Background: a robot's cables leave the forearm through a window in a 25 mm aluminium plate and turn forward over the window's front edge. When the arm jerks, they swing against that edge.

Requirements:
- Keep the cables off both corners of the edge, and give them a smooth surface to slide on.
- The window is 80 mm high. The cables cover a band from 23 mm below its middle to 23 mm above.
- They cross the plate at 50° to its face, leaning forward as they go out, and at rest pass about 8 mm from the edge's outer corner. Don't push them out of that line.
- The plate's inner face is free for fixing for 25 mm or more in front of the edge; its outer face should stay clear.
- 300 a year.

A bent strip wraps the edge: a foot on the plate's inner face, a web through the window, and a lip outside. It is 2 mm DC01, laser-cut, bent twice and powder coated.

The web's sliding face stands 4 mm off the window's edge, inside the 8 mm that the cables leave. It runs 3 mm past the plate's outer face before the lip begins, so the outer corner is covered.

The lip is 16 mm long and leans at the cables' own 50°. At that angle they lie along it. A swing that leans them further forward puts them on its end, which is drawn square: round that end's edge to 1 mm on the cables' side before coating. Both bends have an outside radius of 4 mm, and that rounded side faces the cables.

At 56 mm wide it covers the 46 mm band with 5 mm to spare on each side. Two M6 screws, 40 mm apart, hold the foot from inside, where the cables don't pass over their heads.

CAD program (CadQuery, mm):

```python
"""Edge guard, drawn from the robot's wrist centre: x to the rear, y outward through the plate, z up.
The window's front edge lies at x = 305 and its middle at z = 0; the plate, here called the cheek, reaches from y = 104 to 129."""

import math
import cadquery as cq

CLEARANCE = {6: 6.6}


def sin(angle):
    return math.sin(math.radians(angle))


def cos(angle):
    return math.cos(math.radians(angle))


def polar(radius, angle, centre=(0, 0)):
    return centre[0] + radius * cos(angle), centre[1] + radius * sin(angle)


SIDE_WINDOW = (305, 405, 40)  # the cables leave through the forearm's side and the root of the cheek: from, to, half height
CHEEK_Y = (104, 129)
EDGE_X, EDGE_HALF, EDGE_SLANT = SIDE_WINDOW[0] + 4, 28, 50  # a bent strip on the window's front edge, over which the cables slide; the angle of its lip
EDGE_LIP = polar(16, 180 - EDGE_SLANT, (EDGE_X, CHEEK_Y[1] + 3))
THICKNESS = 2

# sharp corners of the bends, on the outer and the inner side of the sheet
bend = 90 - EDGE_SLANT
outer = [(EDGE_X, CHEEK_Y[0] - THICKNESS), (EDGE_X, CHEEK_Y[1] + 3)]
inner = [
    (EDGE_X - THICKNESS, CHEEK_Y[0]),
    (EDGE_X - THICKNESS, CHEEK_Y[1] + 3 - THICKNESS * math.tan(math.radians(bend / 2))),
]
lip_inner = polar(-THICKNESS, bend, EDGE_LIP)


def bend_edges(corners):
    first, second = (cq.selectors.NearestToPointSelector((x, y, 0)) for x, y in corners)
    return first + second


result = (
    cq.Workplane("XY")
    .polyline([(282, CHEEK_Y[0] - THICKNESS), *outer, EDGE_LIP, lip_inner, *reversed(inner), (282, CHEEK_Y[0])])
    .close()
    .extrude(EDGE_HALF, both=True)
    # bends
    .edges(bend_edges(outer)).fillet(2 * THICKNESS)
    .edges(bend_edges(inner)).fillet(THICKNESS)
    # free corners of the flange and of the lip
    .edges("<X and |Y").fillet(4)
    .faces(">Y").edges("not |Z").fillet(4)
    # screw holes
    .copyWorkplane(cq.Workplane("XZ", origin=(290, CHEEK_Y[0] - THICKNESS, 0)))
    .pushPoints([(0, -20), (0, 20)])
    .hole(CLEARANCE[6])
)
```
